Air and dust must pass from a floating brush housing into a lift-out dust bin, and we need the soft link between them. Take the housing's pivot axis as the datum, with sizes rearwards and upwards.

The housing's rear face leans 1 degree towards the pivot at the top. It lies 67.7 back at a height of 7, and 67.45 at 22.5, where the rounding of its top edge starts. That edge is 25.5 up and rounded by 3. Its outlet is 60 wide and runs from 9 to 23 up. The housing swings up by as much as 6 degrees. The bin's face is flat, 72 wide, from 4 to 35 up. It leans 14 degrees towards the pivot at the top, and lies 75.1 back at a height of 15.5. Its inlet is 60 wide, from 14 to 25 up. The bin comes in from above.

Suction is 10 kPa in use, and 28 when the bin is emptied. Hair must not catch. 50,000 a year.

The gap is only about 7.5 mm, too short for folds, and folds would catch hair. So the link is a smooth flared boot, bonded to the housing, whose open end slides on the bin. The bin's lean follows the housing's swing, so the lip's middle stays pressed. Fully raised, the lip tilts by 6 degrees and may open by 0.7 at its top, which is to be tested.

At 78.1 back, 6 degrees raise the mouth's lower edge by 78.1 × sin 6° = 8.2 mm. The mouth is therefore 66 wide and 20.5 high, and starts 5.6 above the datum. Fully raised it starts at 13.8, still below the inlet's edge at 14.

EPDM stays soft and stands dust and damp. The wall is 2.2 thick at the root, to hold its shape against the suction, and thins to 1 at the lip, which the bin presses in by 0.5. The mould parts in the plane of the slanted mouth.

A flat root, upright at 67.7, would miss the housing's leaning face and rounded top edge. Where the rounding starts, the face is already 67.7 − 67.45 = 0.25 mm away. The root reaches 2.7 higher, to 25.2 up, so the bond above the outlet would gape by up to 0.25 + 3 − √(3² − 2.7²) = 1.9 mm, and could leak and peel. The root therefore has the face's lean, and its top runs forwards by those 1.9 mm and is hollowed to a radius of 3, so that it lies on the face and the rounding.

The model, in CadQuery:

```python
"""Bellows. A flared boot that presses on the bin, and covers the inlet however high the roller floats.

x runs sideways from the middle of outlet and inlet, y rearwards and z up. The housing's pivot axis lies at y = -64, z = 18.
"""

import math
import cadquery as cq

REAR_Z = 22
ROLLER_Y = -20
ROLLER_Z = 20
TUNNEL_R = 21.5
TUNNEL_Z = 8
OUTLET = (-30, 30, 27, 41)
BIN_Y = (-24, 14, 58)
CHIN = 14


def tunnel(r, corner):
    """The roller housing, with its rear top edge rounded."""
    top = ROLLER_Z + r
    return (
        cq.Workplane("YZ", origin=(-40, 0, 0))
        .polyline([
            (ROLLER_Y - r - 0.5, TUNNEL_Z),
            (ROLLER_Y - r + 0.1, top),
            (ROLLER_Y + r - 0.1, top),
            (ROLLER_Y + r + 0.5, TUNNEL_Z),
        ])
        .close()
        .extrude(80)
        .edges("|X").edges(">Z").edges(">Y")
        .fillet(corner)
    )


BOOT_Y, BOOT_MOUTH = ROLLER_Y + TUNNEL_R + 2.5, (-33, 33, 23.6, 43.5)


def chin(z, inset=0):
    """The bin's slanted face about its inlet."""
    return BIN_Y[1] + inset - abs(z - REAR_Z) * math.tan(math.radians(CHIN))


BOOT_MIDDLE = sum(BOOT_MOUTH[2:]) / 2
# in the XZ workplane, whose normal points to -y
BOOT_TILT = cq.Location((0, BOOT_MIDDLE, -chin(BOOT_MIDDLE, 0.5)), (1, 0, 0), CHIN)


def section(x0, x1, z0, z1, more):
    return (
        cq.Sketch()
        .push([((x0 + x1) / 2, (z0 + z1) / 2)])
        .rect(x1 - x0 + 2 * more, z1 - z0 + 2 * more)
        .reset()
        .vertices()
        .fillet(2 + more)
    )


def mouth(more):
    x0, x1, z0, z1 = BOOT_MOUTH
    return section(x0, x1, z0 - BOOT_MIDDLE - 0.3, z1 - BOOT_MIDDLE + 0.3, more).moved(BOOT_TILT)


def boot(root, lip):
    outline = section(*OUTLET, root)
    flare = (
        cq.Workplane("XZ")
        .placeSketch(outline.moved(cq.Location((0, 0, -BOOT_Y))), mouth(lip))
        .loft()
    )
    # a collar that runs into the housing
    collar = cq.Workplane("XZ", origin=(0, BOOT_Y, 0)).placeSketch(outline).extrude(3)
    return flare.union(collar)


result = (
    boot(2.2, 1)
    .cut(boot(0, 0))
    .cut(tunnel(TUNNEL_R + 2, 3))  # the root lies on its leaning face and rounded top edge
)
```
